A tilting camera head is balanced by a torsion spring on the outside of its hinge, which needs a cover that also anchors the spring. Datum is the hinge bolt's axis on the head's outer cheek. The spring is 33.6 mm outside, 28.4 mm inside and 31 mm long, of 2.6 mm wire. Its outer leg points forward, ends 26 mm from the axis and pulls with 1.9 N m. Its inner leg rests on a 5 mm pin that stands 5 mm out of the cheek at 21 mm radius and sweeps up to 45° above and below the rear direction. The bolt's head, 13 mm across flats and 5.3 mm high, must not turn. The cheek has M4 threads 23 mm ahead, 14 mm above and below. The spring is wound half a turn during fitting. It is wiped daily; 50 a year.

The cup has an inner core, a slot, a window and a hexagon pocket in one small body. Printing it in PA12 gives all of them without a mould for 50 pieces; paint makes it easy to wipe. The two screws run through the cup's full 34 mm, so that their heads lie on its end. M4 x 16 cap screws, sunk onto 8 mm of PA12, would leave open wells above their heads, 7.5 mm wide and 22 mm deep, which no cloth reaches. The screws are therefore M4 x 40 with button heads: they go 6 mm into the cheek's threads, and their heads stand only 2.2 mm out.

The spring lies between a 25 mm core and a 36 mm bore, with room to shrink as it winds tighter. The cup is 39 mm outside and closed by a 2 mm end. A slot 3 mm wide holds the outer leg. It runs the full 32 mm depth, so the spring slides in from the open side. At the rear, a window 6 mm high lets the pin and the inner leg sweep.

The core's pocket, 13.4 mm across flats, keeps the bolt's head from turning.

The cup itself serves as the winding handle: it is turned half a turn, pushed home and screwed down. The two M4 screws then hold it against the spring. The inner leg pushes the pin with 1.9 N m / 21 mm = 90 N, and the cup takes the same push the other way, up to 44 mm behind the screws. These are only 28 mm apart, both ahead of the axis, so without help from the bolt's head each carries up to about 150 N. Even if only the 8 mm of PA12 next to the cheek take it, that is 5 MPa, which is little.

CAD program (CadQuery, mm):

```python
"""Spring cup. Cover and arbor of the balance spring; it holds one of its legs, and the tilt bolt's head."""

import math
import cadquery as cq

CLEAR = {3: 3.4, 4: 4.5, 5: 5.5, 6: 6.6, 8: 9}
BALANCE_WIRE = 2.6
BALANCE_D = 31
BALANCE_BEND = 5.5
BALANCE_LEG = 6
CUP_D, CUP_BORE, CUP_ARBOR, CUP_DEPTH, CUP_END, CUP_EAR, CUP_SCREWS = 39, 36, 25, 32, 2, 30, [(-23, -14), (-23, 14)]
BOLT_HEAD = (13, 5.3)
CAMERA_STOP_L = 55
BLOCK_W = 50

LEG_BEND = math.degrees(math.acos(BALANCE_BEND / (BALANCE_D / 2 + BALANCE_BEND)))
LEG_START = (BALANCE_D / 2 + BALANCE_BEND) * math.sin(math.radians(LEG_BEND))

half, wire, tip = CUP_D / 2, BALANCE_WIRE / 2, -LEG_START - BALANCE_LEG - 1

body = (
    cq.Workplane("XY")
    .moveTo(0, -half)
    .threePointArc((half, 0), (0, half))
    .lineTo(-CUP_EAR, half)
    .lineTo(-CUP_EAR, -half)
    .close()
    .extrude(CUP_DEPTH + CUP_END)
    .edges("|Z and <X")
    .fillet(5)
    .faces(">Z")
    .edges()
    .chamfer(1)
)
bore = cq.Workplane("XY").circle(CUP_BORE / 2).extrude(CUP_DEPTH)
leg_slot = (
    cq.Workplane("XY")
    .polyline([(tip, wire + 0.4), (0, wire + 0.4), (0, -8), (4.5 - LEG_START, -8), (-LEG_START, -wire), (tip, -wire)])
    .close()
    .extrude(CUP_DEPTH)
)
stop_gap = cq.Workplane("XY").box(
    CUP_D - 8, CUP_D, CAMERA_STOP_L - BLOCK_W + 1, centered=(False, True, False)
).translate((8, 0, 0))
arbor = cq.Workplane("XY").circle(CUP_ARBOR / 2).extrude(CUP_DEPTH)
bolt_head = (
    cq.Workplane("XY")
    .polygon(6, (BOLT_HEAD[0] + 0.4) / math.cos(math.radians(30)))
    .extrude(BOLT_HEAD[1] + 0.5)
)
# for M4 x 40; the heads lie on the cup's end, where a cloth reaches them
screws = cq.Workplane("XY").pushPoints(CUP_SCREWS).circle(CLEAR[4] / 2).extrude(CUP_DEPTH + CUP_END)

result = body.cut(bore).cut(leg_slot).cut(stop_gap).union(arbor).cut(bolt_head).cut(screws)
```
